Design the piece that holds one motor and one rotor shaft of a toy quadcopter at the right distance, 400,000 a year. Take the rotor axis and the tops of the hull's support pads as datum. The pads lie 10.8 to 14.8 mm out, at 55° and 95° to both sides of the outward direction; a screw post of the same height stands 26 mm inboard, and the upper hull bears down at 6.1 mm. The motor is 7 x 20 mm with leads at its top and 5 mm of shaft below. It stands 12 mm inboard, and its 4.64 mm pinion drives a 20.8 mm gear that runs 1.6 to 3.6 mm below the pads, open below to grass from outboard, through an opening in the hull's floor that reaches 11.8 mm out over 38° to both sides of the outward direction. Two bushes, 4 mm outside and 2 mm long, lie with their outer faces at 4.6 and 21.1 mm, and a 2.7 mm sleeve surrounds the shaft between them; the gear's 4 mm hub reaches up to the lower one. A 10.5 mm bore cap covers the motor. A tumble puts 20 N sideways on the propeller at 34.3 mm. It works damp and at 40 °C.

Gear centres and the motor's grip must survive heat and damp, so I mould it in nylon with 30 % glass. Both towers and their bores, except the lower bush's seat and the bore under it, come from one side of the mould, which helps to keep the 12 mm true.

The motor tower is 9.5 mm at its foot. A band 2.8 mm high, bored 6.93 mm, grips the can's foot, and two cradles grip its top. Windows between band and cradles let heat out, and a slot on the inboard side takes the leads. The shaft tower is 6.4 mm, with 3.96 mm seats for the bushes. At its foot the tumble gives 20 × 33.4 / 19 ≈ 35 MPa, even without help from the 1.3 mm web to the motor.

A 0.9 mm deck, 23.2 mm across and open between three spokes, rests on the pads. Ribs on the spokes rise to the upper hull, and a tail reaches the screw. Outboard, a curved foot hangs 17 mm down and shields the gear from grass.

The part in CadQuery (millimetres):

```python
"""Carrier. The rotor's axis is z, and x points outboard; z = 0 lies 3.4 above the tops of the pads. ROTOR_AT and TAIL_SCREW_AT are measured from the craft's centre."""

import math
import cadquery as cq

WALL = 0.9
DRAFT = 1
ROTOR_AT = 116.5
LEDGE = 3.6
CLEAR_D = 1.7
TAIL_SCREW_AT = 90.5
TAIL_SEAT = 0.2
MODULE = 0.4
PINION_TEETH = 9
GEAR_TEETH = 51
CENTRES = MODULE * (PINION_TEETH + GEAR_TEETH) / 2
MOTOR_D = 7
MOTOR_LENGTH = 20
MOTOR_FACE = -2.5
MOTOR_TOP = MOTOR_FACE + MOTOR_LENGTH
BUSH_PRESS = 0.04
MOTOR_PRESS = 0.07
GEAR_HUB_D = 4
BUSH_D = 4
BUSH_LENGTH = 2
BUSH_PROUD = 0.2
LOWER_BUSH = 1.2
UPPER_BUSH = MOTOR_TOP + BUSH_PROUD - BUSH_LENGTH
SLEEVE_D = 2.7
DECK_R, DECK_BOTTOM = 11.6, MOTOR_FACE - WALL  # the carrier's deck
MOTOR_TOWER_D, MOTOR_GRIP, MOTOR_CRADLE, SHAFT_TOWER_D, TAIL_WIDTH = 9.5, 2.8, 3.2, 6.4, 5.2
MOTOR_WINDOW = (4.6, 0.2, 14)  # width, bottom, top
LEAD_SLOT = 2.2
LEAD_SLOT_BOTTOM = 1.5
FOOT_ARC, FOOT_LENGTH, FOOT_WINDOW_WIDTH = 72, 17, 7
FOOT_WINDOWS = [(-11.5, 2.4), (-16, 3.4)]  # middle, height


def above(z):
    """A workplane at height z for features that narrow upward."""
    return cq.Workplane("XY", origin=(0, 0, z))


def below(z):
    """A workplane at height z for features that narrow downward. Its y is the piece's -y."""
    return cq.Workplane(cq.Plane(origin=(0, 0, z), xDir=(1, 0, 0), normal=(0, 0, -1)))


def teardrop(r, small_r):
    """The hull of a circle about the rotor and a smaller one about the motor, at the deck's bottom."""
    turn = math.acos((small_r - r) / CENTRES)
    big_x, big_y = r * math.cos(turn), r * math.sin(turn)
    small_x, small_y = small_r * math.cos(turn) - CENTRES, small_r * math.sin(turn)
    return (
        above(DECK_BOTTOM)
        .moveTo(big_x, -big_y)
        .threePointArc((r, 0), (big_x, big_y))
        .lineTo(small_x, small_y)
        .threePointArc((-CENTRES - small_r, 0), (small_x, -small_y))
        .close()
    )


def carrier_windows():
    """The windows in the motor's tower and in the foot."""
    width, bottom, top = MOTOR_WINDOW
    windows = cq.Workplane("XY")
    outline = cq.Sketch().rect(width, top - bottom).vertices().fillet(0.6)
    for side in (1, -1):
        plane = cq.Plane(origin=(-CENTRES, side * 6, (bottom + top) / 2), xDir=(1, 0, 0), normal=(0, -side, 0))
        windows.add(cq.Workplane(plane).placeSketch(outline).extrude(4, taper=DRAFT))
    for middle, height in FOOT_WINDOWS:
        plane = cq.Plane(origin=(DECK_R + 1, 0, middle), xDir=(0, -1, 0), normal=(-1, 0, 0))
        outline = cq.Sketch().rect(FOOT_WINDOW_WIDTH, height).vertices().fillet(1)
        windows.add(cq.Workplane(plane).placeSketch(outline).extrude(3.5, taper=DRAFT))
    return windows.combine()


def motor_seat():
    """The way for the pinion, the band that grips the motor, and the drafted bore above it, with a cradle over each window that grips the can's top."""
    seat, flare = (MOTOR_D - MOTOR_PRESS) / 2, (MOTOR_LENGTH - MOTOR_GRIP) * math.tan(math.radians(DRAFT))
    centre, band = (-CENTRES, 0, 0), MOTOR_FACE + MOTOR_GRIP
    cradles = (
        cq.Workplane("XZ", origin=centre)
        .polyline([(seat, band), (seat + 1, band), (seat + 1, MOTOR_TOP), (seat + flare, MOTOR_TOP), (seat, MOTOR_TOP - 1)])
        .close()
        .revolve(360, (0, 0), (0, 1))
        .intersect(cq.Workplane("XY", origin=centre).box(MOTOR_CRADLE, 2 * MOTOR_D, 2 * MOTOR_LENGTH))
    )
    return (
        cq.Workplane("XZ", origin=centre)
        .polyline([(0, DECK_BOTTOM), (2.6, DECK_BOTTOM), (2.6, MOTOR_FACE), (seat, MOTOR_FACE), (seat, band), (seat + flare, MOTOR_TOP), (0, MOTOR_TOP)])
        .close()
        .revolve(360, (0, 0), (0, 1))
        .cut(cradles)
    )


def carrier_body():
    tail = TAIL_SCREW_AT - ROTOR_AT
    foot_end, foot_half = DECK_BOTTOM - FOOT_LENGTH, DECK_R * math.sin(math.radians(FOOT_ARC / 2))
    lean = FOOT_LENGTH * math.tan(math.radians(DRAFT))

    # foot
    tongue = (
        cq.Sketch()
        .polygon([(-foot_half, DECK_BOTTOM), (1 - foot_half, foot_end + 0.1), (foot_half - 1, foot_end + 0.1), (foot_half, DECK_BOTTOM), (-foot_half, DECK_BOTTOM)])
        .vertices("<Y")
        .fillet(3.5)
    )
    foot = (
        cq.Workplane("XZ")
        .polyline([(DECK_R - WALL, DECK_BOTTOM), (DECK_R - WALL + lean, foot_end), (DECK_R, foot_end), (DECK_R, DECK_BOTTOM)])
        .close()
        .revolve(360, (0, 0), (0, 1))
        .intersect(cq.Workplane("YZ").placeSketch(tongue).extrude(DECK_R + 1))
    )

    # spoked deck and tail
    spokes = above(DECK_BOTTOM).polarArray(DECK_R / 2, -75, 150, 3).box(DECK_R, 2, WALL, centered=(True, True, False))
    openings = (
        above(DECK_BOTTOM)
        .circle(DECK_R - 1.8)
        .circle(SHAFT_TOWER_D / 2 + 0.8)
        .extrude(WALL)
        .cut(spokes)
        .cut(above(DECK_BOTTOM).polyline([(0, 0), (-12, 9), (-12, -9)]).close().extrude(WALL))
    )
    deck = (
        teardrop(DECK_R, MOTOR_TOWER_D / 2 + 0.2)
        .extrude(WALL)
        .cut(openings)
        .union(above(DECK_BOTTOM).center((tail - CENTRES) / 2, 0).slot2D(-tail - CENTRES + TAIL_WIDTH, TAIL_WIDTH).extrude(WALL))
    )

    # towers and web
    outline = (
        cq.Sketch()
        .push([(-CENTRES, 0)])
        .circle(MOTOR_TOWER_D / 2)
        .reset()
        .push([(-CENTRES / 2, 0)])
        .rect(CENTRES, 1.3)
        .reset()
        .circle(SHAFT_TOWER_D / 2)
        .clean()
    )
    towers = above(MOTOR_FACE).placeSketch(outline).extrude(MOTOR_LENGTH, taper=DRAFT)

    # ribs on the spokes, which the upper shell holds down
    ribs = (
        above(MOTOR_FACE)
        .polarArray(SHAFT_TOWER_D / 2 - 0.5 + 7 / 2, -75, 150, 3)
        .rect(7, 0.85)
        .extrude(LEDGE - WALL - 0.05 - MOTOR_FACE, taper=DRAFT)
    )
    carrier = foot.union(deck).union(towers).union(ribs)

    for side in (1, -1):  # cheeks of the tail
        carrier = carrier.union(
            cq.Workplane("XZ", origin=(0, side * (TAIL_WIDTH / 2 - 0.45), 0))
            .polyline([(tail, MOTOR_FACE), (-CENTRES - 3.2, MOTOR_FACE), (-CENTRES - 3.2, MOTOR_FACE + 2.9), (-CENTRES - 6, MOTOR_FACE + 2.9), (tail, MOTOR_FACE + 1)])
            .close()
            .extrude(0.35, both=True)
        )

    # bell round the gear's hub, seats of the bushes, room for the sleeve
    seat, bell = (BUSH_D - BUSH_PRESS) / 2, GEAR_HUB_D / 2 + 0.25
    shaft_way = (
        cq.Workplane("XZ")
        .polyline([
            (0, DECK_BOTTOM), (bell + 0.06, DECK_BOTTOM), (bell, LOWER_BUSH + BUSH_PROUD - 0.3), (seat, LOWER_BUSH + BUSH_PROUD), (seat, LOWER_BUSH + BUSH_LENGTH),
            (SLEEVE_D / 2 + 0.1, LOWER_BUSH + BUSH_LENGTH), (SLEEVE_D / 2 + 0.24, UPPER_BUSH), (seat, UPPER_BUSH), (seat, MOTOR_TOP - 0.3), (seat + 0.2, MOTOR_TOP), (0, MOTOR_TOP),
        ])
        .close()
        .revolve(360, (0, 0), (0, 1))
    )

    # slot for the leads
    lead_slot = (
        below(MOTOR_TOP)
        .center(-CENTRES - MOTOR_TOWER_D / 2, 0)
        .rect(4, LEAD_SLOT + 0.5)
        .extrude(MOTOR_TOP - LEAD_SLOT_BOTTOM, taper=DRAFT)
    )
    carrier = carrier.cut(shaft_way).cut(motor_seat()).cut(lead_slot)

    # seat for the screw's head, between the cheeks
    screw_seat = above(MOTOR_FACE).center(tail, 0).circle(TAIL_WIDTH / 2 - 0.45).extrude(TAIL_SEAT)
    screw_hole = above(DECK_BOTTOM).center(tail, 0).circle(CLEAR_D / 2).extrude(WALL + TAIL_SEAT)
    return carrier.union(screw_seat).cut(screw_hole)


result = carrier_body().cut(carrier_windows())
```
